A circuit breaker has a round port in each side wall, through which a signalling module can reach the trip mechanism. Design the cap that closes an unused port.

Sizes count from the port's centre and the wall's outer face.
- Port: 10.8 mm diameter, through a wall 1.6 mm thick.
- Seat: 12.2 mm diameter, 0.8 mm deep, its centre 0.15 mm toward a post inside.
- Pry notch: 1.8 mm wide and 0.8 mm deep, in the seat's rim about 60° round from the post, reaching 0.7 mm beyond the rim.
- Post: its face stands 5.1 mm from the centre and its end lies 6.0 mm deep. Cheeks 2.6 mm apart rise 0.7 mm beside that face.
- The cap may not stand proud, because breakers sit side by side.
- It goes on by hand, may not turn, and comes off with a small screwdriver at the rim.
- The material must be insulating and flame retardant.
- 1,000,000 a year.

The cap has to hold on a wall with only 0.8 mm left under the seat, so one side hooks and the other snaps deeper down.

A disc of 11.8 x 0.8 mm fills the seat flush. A stiff toe reaches 0.3 mm under the port's edge. Opposite it, a leg 2.4 mm wide and 0.85 mm thick runs down to the post, between whose cheeks it can't turn.

As the toe enters, it has to push the cap 0.3 mm aside, and the barb stands out 0.35 mm, so the leg has to bend 0.65 mm. Over 5.5 mm the strain is 1.5 x 0.85 x 0.65 / 5.5² = 2.7 %. That suits unreinforced PA6 V0 better than a glass-filled grade. The barb's sloping underside takes up play and lets the cap be pried off.

The leg starts 4.6 mm from the centre at the disc and leans out to 5.1 mm just above the barb. If it ran straight down at 5.1 mm, it would lie against the post 0.8 mm below the disc, where it is too short to give 0.3 mm, and the cap couldn't be pushed home by hand. Leaning, it stands 0.4 mm clear of the post there, so only the barb touches as the cap shifts.

The toe is curved, and its hook has the port's own radius of 5.4 mm, so all of it clears the port's edge after 0.3 mm. If the toe were flat, its corners would overlap the edge by 0.06 mm and need a push of 0.41 mm, where the seat allows 0.35 mm.

It is injection moulded, with one slide behind the toe and one for the barb and the leg's leaning outer face.

The model, in FreeCAD:

```python
"""Cap. Origin on its outer face. The stiff toe shifts it aside on its way in; the long leg springs it back and snaps over its post."""

import math
import FreeCAD as App
import Part
from FreeCAD import Vector

WALL = 1.6
DRAFT = 0.6
PLAY = 0.1
PORT_D = 10.8
CAP_D = 11.8
RECESS = 0.8
CAP_LEG = 6
CAP_LEG_W = 2.4
CAP_BARB = 0.3
LEG_LEAN = 0.5  # keeps the leg's root clear of the post while the toe pushes the cap aside


def prism(points, half):
    """A profile of (x, z) points that is extruded along Y, half to each side."""
    corners = [Vector(x, -half, z) for x, z in points]
    face = Part.Face(Part.makePolygon(corners + corners[:1]))
    return face.extrude(Vector(0, 2 * half, 0))


def turned(points, half, centre):
    """A profile of (x, z) points that is turned about an upright axis at x = centre, and cut off half to each side."""
    corners = [Vector(x, 0, z) for x, z in points]
    axis = (Vector(centre, 0, 0), Vector(0, 0, 1))
    face = Part.Face(Part.makePolygon(corners + corners[:1])).rotated(*axis, -30)
    sector = face.revolve(*axis, 60)
    return sector.common(Part.makeBox(2 * PORT_D, 2 * half, PORT_D, Vector(-PORT_D, -half, 0)))


def drafted(x0, x1, y, z0, z1, angle=DRAFT):
    """A block from z0 up to z1, y to each side, its walls leaning in by the draft."""
    lean = (z1 - z0) * math.tan(math.radians(angle))
    # A wedge narrows along Y, so it is turned upright
    wedge = Part.makeWedge(x0, z0, -y, -y + lean, x0 + lean,
                           x1, z1, y, y - lean, x1 - lean)
    return wedge.rotated(Vector(0, 0, 0), Vector(1, 0, 0), 90)


toe, leg = 0.05 - PORT_D / 2, PORT_D / 2 - CAP_BARB
disc = Part.makeCylinder(CAP_D / 2, RECESS)
# The leg leans out as far as the barb, then back a little so that its end enters beside the post
bend, end = CAP_LEG - PLAY, CAP_LEG + 1.2
leg_block = prism([(leg - LEG_LEAN - 0.85, RECESS), (leg - LEG_LEAN, RECESS), (leg, bend),
                   (leg - 0.07, end), (leg - 0.8, end), (leg - 0.85, bend)], CAP_LEG_W)
leg_block = leg_block.common(drafted(0, CAP_D / 2, CAP_LEG_W / 2, RECESS, end))

half = CAP_LEG_W / 2 - PLAY
# Turned about this axis, the hook has the port's own radius, so its corners need no more push than its middle
toe_block = turned([(toe, RECESS), (toe + 0.9, RECESS), (toe + 0.9, WALL + 0.9), (toe, WALL + 0.9), (-PORT_D / 2 - CAP_BARB, WALL + 0.3),
                    (-PORT_D / 2 - CAP_BARB, WALL), (toe, WALL)], half, -CAP_BARB)

# The barb's slope ends inside the leg, just below its top
x, z = leg - PLAY, CAP_LEG
tip = CAP_BARB + 0.15
barb = prism([(x, z - PLAY), (x + tip, z + 0.2), (x + tip, z + 0.4), (x + 0.05 * tip, z + 1.16)], half)

result = disc.multiFuse([leg_block, toe_block, barb]).removeSplitter()
Part.show(result)
```
